Across the front of an indoor robot, above its nose, a cover must carry six sonar transducers that look out at 10, 30 and 50 degrees to each side of straight ahead. Each has a body of 38 mm and a flange of 42 mm, centred 223 mm above the ground. With y measured aft from the robot's middle, the cover fastens inside two walls whose inner faces are 266.8 mm apart, by M3 screws from outside at y −114, heights 208 and 236, and leaves them at y −172; a further 38 mm transducer passes through each wall at y −144, height 223. The nose ends at height 196.8 and the deck starts at 250, with inward lips under it, their undersides at 248.4, as far forward as y −156. A floor plate for the sonar electronics is welded in later. One is needed a year, for dry rooms. Besides its sensors it bears a push from the walls, which the front wheels tilt inward: about 30 N a side as the 25 kg robot stands.

Each transducer needs a flat seat at its own angle, so the band is a strip of 1.6 mm aluminium folded into six equal facets. Their length follows from the gap between the walls: 133.4 / (cos 10 + cos 30 + cos 50) = 53.5 mm. That leaves about 5 mm of flat beside each 42 mm flange. A smooth curve would leave the flanges rocking.

The strip is 53 mm tall, from 197 mm up to the deck. Its ends run back inside the walls as tabs, cut down to 245 mm so that they pass under the lips. Nobody can hold a nut in there, so the tabs have 4.2 mm holes for M3 clinch nuts. The sensor holes are 38.3 mm, in the tabs too, where the side transducers pass through. The walls' push enters at the corners where the strip leaves them, and the floor plate, once welded in, takes it in its own plane.

Laser and brake make it without tooling: five bends of 20 degrees and two of 40. The cut outline gets an edge break of 0.3 mm, and powder goes on after welding.

CAD program (FreeCAD, mm):

```python
"""Sonar band."""

import math
import FreeCAD as App
import Part
from FreeCAD import Vector

CLINCH = {3: (4.2, 6.3, 1.5), 4: (5.4, 7.9, 2), 5: (6.4, 8.7, 2)}  # hole, body, height
SHEET = 1.6
BEND_R = 1.6
EDGE_BREAK = 0.3  # on the band's cut outline, before it is coated
HULL_HALF = 135
WALL_IN = HULL_HALF - SHEET
DECK_Z = 250
LIP_END = 156
CORNER_Y = 172  # where the band leaves the side walls, ahead of the robot's middle
BAND_Z = 197
BAND_TAB_TOP = 245
SONAR_ANGLES = (10, 30, 50)
SONAR_FACET = WALL_IN / sum(math.cos(math.radians(a)) for a in SONAR_ANGLES)
SONAR_Z = 223
SONAR_BODY = 38
SIDE_SONAR_Y = -144
BAND_SCREW_Y = (-114, 158)  # the first is this band's; the second isn't used here
BAND_SCREW_Z = (208, 236)
UP = Vector(0, 0, 1)
LEFT = Vector(1, 0, 0)
RIGHT = Vector(-1, 0, 0)


def polar(radius, degrees):
    return Vector(radius * math.cos(math.radians(degrees)), radius * math.sin(math.radians(degrees)), 0)


def bent(points, thickness=SHEET):
    """The section of a bent sheet: one face follows the points and the metal lies to their left."""
    left = [Vector(a.y - b.y, b.x - a.x, 0).normalize() for a, b in zip(points, points[1:])]
    edges = []
    for depth in (0, thickness):
        here = points[0] + left[0] * depth
        for corner, a, b in zip(points[1:], left, left[1:]):
            reach = BEND_R + thickness if a.cross(b).z > 0 else -BEND_R
            centre = corner + (a + b) * (reach / (1 + a.dot(b)))
            arc = [centre + way * (depth - reach) for way in (a, (a + b).normalize(), b)]
            edges.append(Part.LineSegment(here, arc[0]).toShape())
            edges.append(Part.Arc(*arc).toShape())
            here = arc[2]
        edges.append(Part.LineSegment(here, points[-1] + left[-1] * depth).toShape())
    for end in (0, -1):
        edges.append(Part.LineSegment(points[end], points[end] + left[end] * thickness).toShape())
    return Part.Face(Part.Wire(Part.sortEdges(edges)[0]))


def outline_edges(panel):
    """The cut edges round a bent panel, on both of its faces."""
    # leaves out the hole rims, the edges across the sheet and the full-height bend lines
    return [
        edge
        for edge in panel.Edges
        if not edge.isClosed()
        and abs(edge.Length - SHEET) > 1e-3
        and abs(edge.Length - (DECK_Z - BAND_Z)) > 1e-3
    ]


def drill(panel, d, places, depth=SHEET + 0.1):
    """Holes into the panel from points on its outside, each with its outward direction."""
    return panel.cut([Part.makeCylinder(d / 2, depth, point, out * -1) for point, out in places])


WALLS = [(-1, RIGHT), (1, LEFT)]


def on_walls(points, x=HULL_HALF):
    return [(Vector(s * x, y, z), way) for s, way in WALLS for y, z in points]


def sonar_corners():
    """The corners of the sonar band, from its right tab round the front to its left one."""
    half = [Vector(WALL_IN, -CORNER_Y, 0)]
    for angle in SONAR_ANGLES[::-1]:
        half.append(half[-1] - polar(SONAR_FACET, angle))
    return [Vector(-p.x, p.y, 0) for p in half[:-1]] + half[::-1]


def sonar_places():
    corners = sonar_corners()
    return [((a + b) * 0.5 + Vector(0, 0, SONAR_Z), (b - a).cross(UP)) for a, b in zip(corners, corners[1:])]


def sonar_band_section(z):
    end = BAND_SCREW_Y[0] + 8
    section = bent([Vector(-WALL_IN, end, 0), *sonar_corners(), Vector(WALL_IN, end, 0)])
    return section.translated(Vector(0, 0, z))


band = sonar_band_section(BAND_Z).extrude(UP * (DECK_Z - BAND_Z))
# the tabs pass under the hull's lips
lips = Part.makeBox(2 * HULL_HALF, 2 * LIP_END + 1, 10, Vector(-HULL_HALF, -LIP_END - 0.5, BAND_TAB_TOP))
band = band.cut(lips)
band = drill(band, SONAR_BODY + 0.3, sonar_places() + on_walls([(SIDE_SONAR_Y, SONAR_Z)], WALL_IN))
band = drill(band, CLINCH[3][0], on_walls([(BAND_SCREW_Y[0], z) for z in BAND_SCREW_Z], WALL_IN))
band = band.makeChamfer(EDGE_BREAK, outline_edges(band))

result = band
Part.show(result)
```
